Between the two stages of a planetary gearbox, this part collects torque from three planets and drives the next sun. 2,000 a year. Stations run in mm from the front bush's thrust face toward the motor.

- Torque: 45 N m at 300 rpm, 135 N m for a second.
- Two flanged bushes support it. Their thrust faces are at 0 and 28, and their bores are 31.94 when fitted, 5.5 long beyond each face. It must float slightly, so that the planets share the load.
- Three planets, 44.2 over the tips, occupy 6.5 to 21.5 on a radius of 27. Each needs 0.65 at either side for washers and play, and turns on a pin of 15.05 x 26.
- The next sun ends in a spline: 27 teeth, module 0.9, cut down to 24.6 across, 11.5 long. It enters from the front.
- From behind come a 13.2 mm pinion and, from station 24, its 22 mm hub.
- The surrounding ring gear has a 95 bore. From station 22.5 on, the motor adapter's spigot reaches in round the disc, with a 91 bore.

One piece keeps the three pin holes in line, so I turn the carrier from 42CrMo4 bar and mill the planets' windows from the side. The disc is 27.5 long, which leaves 0.25 of end play at each bush. It is 88 across, 3.5 clear of the ring and 1.5 clear of the adapter's spigot.

Journals of 31.84 leave 0.10 of play in the fitted bushes: that is the float. The windows are 16.3 by 52. This width keeps their 5 mm corners off the planets' tips. Cheeks of 5.6 remain, tied by three outer posts. A waist turned to 85 chamfers the windows' edges as a lead-in.

Each pin is pressed from behind down to a shoulder, where the hole narrows to 12, and ends 0.3 below the face, so it can't rub on the bush. The sun's spline is broached through the front journal and cheek, 11.6 long. Behind it a 26 bore clears the hub by 2 all round.

CAD program (CadQuery, mm):

```python
"""First carrier. z = 0 is the disc's front face, at station 0.25, and z runs toward the motor.

ADAPTER_AT, OUT_CARRIER_END, IN_PLANET_AT and IN_CARRIER_AT count from the gearbox's mounting face, 88.5 before station 0.
"""

import math
import cadquery as cq

ADAPTER_AT = 116
LEAD = 0.5  # lead-in chamfer
NOOK = -0.4  # radius in a turned corner
SLIP = 0.02  # play between the spline's flanks and the sun's teeth
SPIGOT_L = 5
SPIGOT_ROOM = 1  # from a spigot's end to the planets' teeth, which float toward it with their carrier
MODULE, PRESSURE_ANGLE, BACKLASH = 0.9, 20, 0.04  # each wheel is thinned by the backlash
IN_SUN_Z = 12
IN_PLANET_Z = 48
OUT_SUN_Z = 27
IN_ORBIT = MODULE * (IN_SUN_Z + IN_PLANET_Z) / 2
IN_FACE = 15
PLANET_ANGLES = [0, 120, 240]
RING_RECESS = SPIGOT_L + SPIGOT_ROOM
IN_PLANET_AT = ADAPTER_AT - RING_RECESS - IN_FACE
PIN_D = 15
WASHER_T = 0.8
WASHER_SINK = 0.3
PLANET_PLAY = 0.15  # at each side
SIDE_ROOM = WASHER_T - WASHER_SINK + PLANET_PLAY  # beside a planet
PIN_SINK = 0.3
PIN_VENT_D = 12
WAIST_D, WINDOW_LEAD = 85, 1  # a waist turned in each carrier gives the windows their lead-in
CARRIER_D = 88
OUT_CARRIER_END = 87.5
WINDOW_R = 5
IN_PIN_L = 26
BUSH_BORE = 32
BUSH_FLANGE_T = 1
FLOAT = 0.16  # play of the carrier's journals, so that the planets share the load; pressing the bushes takes 0.06 of it
CARRIER_PLAY = 0.25  # at each end
ADAPTER_FLOOR = 1.5
IN_CARRIER_AT = OUT_CARRIER_END + BUSH_FLANGE_T + CARRIER_PLAY
IN_CARRIER_L = ADAPTER_AT + ADAPTER_FLOOR - BUSH_FLANGE_T - CARRIER_PLAY - IN_CARRIER_AT
JOURNAL_L, IN_CARRIER_BORE, IN_WINDOW_W, IN_WINDOW_FLOOR = 6, 26, 52, 6
IN_WINDOW_AT = IN_PLANET_AT - SIDE_ROOM - IN_CARRIER_AT
SPLINE_D = 24.6
SPLINE_BORE = 22.6
IN_CARRIER_OUTSIDE = [
    (BUSH_BORE - FLOAT, -JOURNAL_L, LEAD), (BUSH_BORE - FLOAT, 0, NOOK), (CARRIER_D, 0, LEAD), (CARRIER_D, IN_CARRIER_L, LEAD),
    (BUSH_BORE - FLOAT, IN_CARRIER_L, NOOK), (BUSH_BORE - FLOAT, IN_CARRIER_L + JOURNAL_L, LEAD)]
IN_CARRIER_INSIDE = [
    (SPLINE_BORE, -JOURNAL_L, 0.3), (SPLINE_BORE, IN_WINDOW_AT), (IN_CARRIER_BORE, IN_WINDOW_AT, NOOK), (IN_CARRIER_BORE, IN_CARRIER_L + JOURNAL_L, LEAD)]


def polar(radius, angle):
    return radius * math.cos(math.radians(angle)), radius * math.sin(math.radians(angle))


def half_section(outside, inside=None):
    """The section of a turned piece; without an inside it is solid."""
    points = outside + (inside or [(0, outside[0][1]), (0, outside[-1][1])])[::-1]
    section = cq.Wire.makePolygon([cq.Vector(d / 2, 0, z) for d, z, *_ in points], close=True)
    for d, z, edge in (p for p in points if len(p) == 3):
        place = cq.Vector(d / 2, 0, z)
        corner = min(section.Vertices(), key=lambda v: (v.Center() - place).Length)
        section = section.chamfer2D(edge, [corner]) if edge > 0 else section.fillet2D(-edge, [corner])
    return section


def half_tooth(teeth, shift, thinner, radius):
    """Half the angle that an involute tooth takes up at that radius, in degrees."""
    pressure, pitch_r = math.radians(PRESSURE_ANGLE), MODULE * teeth / 2
    local = math.acos(min(1, pitch_r * math.cos(pressure) / radius))
    thickness = MODULE * (math.pi / 2 + 2 * shift * math.tan(pressure)) - thinner
    return math.degrees(thickness / 2 / pitch_r + math.tan(pressure) - pressure - math.tan(local) + local)


def toothed(teeth, shift, thinner, low, high):
    """The outline of involute teeth from radius low to high, one of them on +x."""
    shares = (0, 0.15, 0.35, 0.7, 1)  # a flank is two arcs
    flank = [(r := low + (high - low) * share, half_tooth(teeth, shift, thinner, r)) for share in shares]
    step = 360 / teeth
    root = flank[0][1]
    outline = cq.Workplane("XY").moveTo(*polar(low, -root))
    for k in range(teeth):
        at = k * step
        rise = [polar(r, at - h) for r, h in flank]
        fall = [polar(r, at + h) for r, h in reversed(flank)]
        outline = (
            outline
            .threePointArc(rise[1], rise[2])
            .threePointArc(rise[3], rise[4])
            .threePointArc(polar(high, at), fall[0])
            .threePointArc(fall[1], fall[2])
            .threePointArc(fall[3], fall[4])
            .threePointArc(polar(low, at + step / 2), polar(low, at + step - root))
        )
    return outline.close()


SPLINE_TEETH = (OUT_SUN_Z, 0, BACKLASH - SLIP, SPLINE_BORE / 2 - 0.1, SPLINE_D / 2)


def window(angle, floor, z, face, width):
    """The room in a carrier into which a planet slides from the side."""
    return (
        cq.Workplane("YZ", origin=(floor, 0, z + face / 2))
        .rect(width, face + 2 * SIDE_ROOM)
        .extrude(CARRIER_D / 2)
        .edges("|X").fillet(WINDOW_R)
        .rotate((0, 0, 0), (0, 0, 1), angle)
    )


def waist(z, face):
    """The room around a carrier's waist; its flanks chamfer the cheeks of the windows."""
    first, last, flank = z - SIDE_ROOM - WINDOW_LEAD, z + face + SIDE_ROOM + WINDOW_LEAD, (CARRIER_D - WAIST_D) / 2
    flanks = [(CARRIER_D, first), (WAIST_D, first + flank, -1), (WAIST_D, last - flank, -1), (CARRIER_D, last)]
    return turned([(CARRIER_D + 2, first), (CARRIER_D + 2, last)], flanks)


def pin_hole(length, through):
    """The stepped hole of a planet's pin, down from z = 0."""
    seat = -length - PIN_SINK
    return turned([(PIN_VENT_D, -through), (PIN_VENT_D, seat), (PIN_D, seat), (PIN_D, -0.3), (PIN_D + 0.6, 0)])


def turned(outside, inside=None):
    return cq.Workplane("XZ").add(half_section(outside, inside)).toPending().revolve(360, (0, 0, 0), (0, 1, 0))


carrier = turned(IN_CARRIER_OUTSIDE, IN_CARRIER_INSIDE)
carrier = carrier.cut(waist(IN_PLANET_AT - IN_CARRIER_AT, IN_FACE))
for angle in PLANET_ANGLES:
    carrier = carrier.cut(window(angle, IN_WINDOW_FLOOR, IN_PLANET_AT - IN_CARRIER_AT, IN_FACE, IN_WINDOW_W))

spline = (
    toothed(*SPLINE_TEETH)
    .extrude(2 * IN_CARRIER_L)
    .translate((0, 0, -IN_CARRIER_L))
    .rotate((0, 0, 0), (0, 0, 1), 180 / OUT_SUN_Z)
)
carrier = carrier.cut(spline)

for angle in PLANET_ANGLES:
    carrier = carrier.cut(pin_hole(IN_PIN_L, IN_CARRIER_L).translate((*polar(IN_ORBIT, angle), IN_CARRIER_L)))

result = carrier
```
